Under each rotor of a spraying drone, a nozzle hangs below the arm, clear of the motor pod. This part carries it and guides its hose.

Heights are below the arm's axis:

- Above, it is bonded into a mount with an 18.1 mm bore that runs from 82 mm up to a floor at 42 mm.
- Below, the nozzle's shoulder sits at 186 mm. Its shank is 16 mm in diameter, stands 20 mm up inside, and must come out for cleaning. An 18 mm hose clamp is available for it.
- A 6 mm feed hose comes from the inboard side, sloping down at 33 degrees. It meets the wall about 95 mm down, then bends at a 20 mm radius and runs down to the shank. A push-fit inside the shank holds and seals it; another holds its upper end, outside the tube.
- Spray, hosing and brushes with the crop.
- Yearly need: 600.

The part is a straight spacer with a hose inside, so a length of drawn tube does it. I use 6061-T6, 18 mm outside with a 1 mm wall: it fits the mount's bore with a glue gap, and its 16 mm bore takes the nozzle's shank. It is sawn to 144 mm, of which 40 mm is bonded, then milled, tumbled and anodised.

Two cuts remain. A slot 7 mm wide and 13 mm tall, centred 95.5 mm down on the inboard side, lets the 6 mm hose in. The extra height is for its slope and the start of its bend.

At the lower end a slit 2.5 mm wide runs 24 mm up one side. It lets the hose clamp close the tube on the shank. To clean the nozzle, free the hose from its upper push-fit and loosen the clamp with a screwdriver; the nozzle then comes out and draws the hose after it. The liquid stays in the hose, and the tube itself carries none.

The slit ends 4 mm above the shank's top, so it frees the whole shank and drains the tube. A slit of 16 mm would be enough for the clamp, but would end 4 mm below the shank's top. That would then sit size for size in closed tube and might stick, and spray and wash water that enter by the slot would stand on it up to 64 mm deep.

CAD program (build123d, mm):

```python
"""Wand."""

from build123d import *

WAND_D, WAND_WALL, WAND_FROM, WAND_TO, WAND_PORT_Z, WAND_PORT = 18, 1, -42, -186, -95.5, (7, 13)
WAND_SLIT = (2.5, 24)                          # lets the hose clamp close the wand on the nozzle's shank, and drains it above the shank
UP = Vector(0, 0, 1)


def rod(diameter, start, way, length, mode=Mode.ADD):
    add(Solid.make_cylinder(diameter / 2, length, Plane(Vector(*start), z_dir=way)), mode=mode)


def holes(diameter, mouths, way, depth):
    add([Solid.make_cylinder(diameter / 2, depth, Plane(Vector(*mouth), z_dir=way)) for mouth in mouths], mode=Mode.SUBTRACT)


def pipe(diameter, wall, start, way, length):
    rod(diameter, start, way, length)
    holes(diameter - 2 * wall, [start], way, length)


with BuildPart() as wand:
    pipe(WAND_D, WAND_WALL, (0, 0, WAND_TO), UP, WAND_FROM - WAND_TO)
    with BuildSketch(Plane.YZ):
        with Locations((0, WAND_PORT_Z)):
            SlotOverall(WAND_PORT[1], WAND_PORT[0], rotation=90)
    extrude(amount=-WAND_D, mode=Mode.SUBTRACT)
    with BuildSketch(Plane.XZ):
        with Locations((0, WAND_TO)):
            SlotOverall(2 * WAND_SLIT[1], WAND_SLIT[0], rotation=90)
    extrude(amount=-WAND_D, mode=Mode.SUBTRACT)

result = wand.part
```
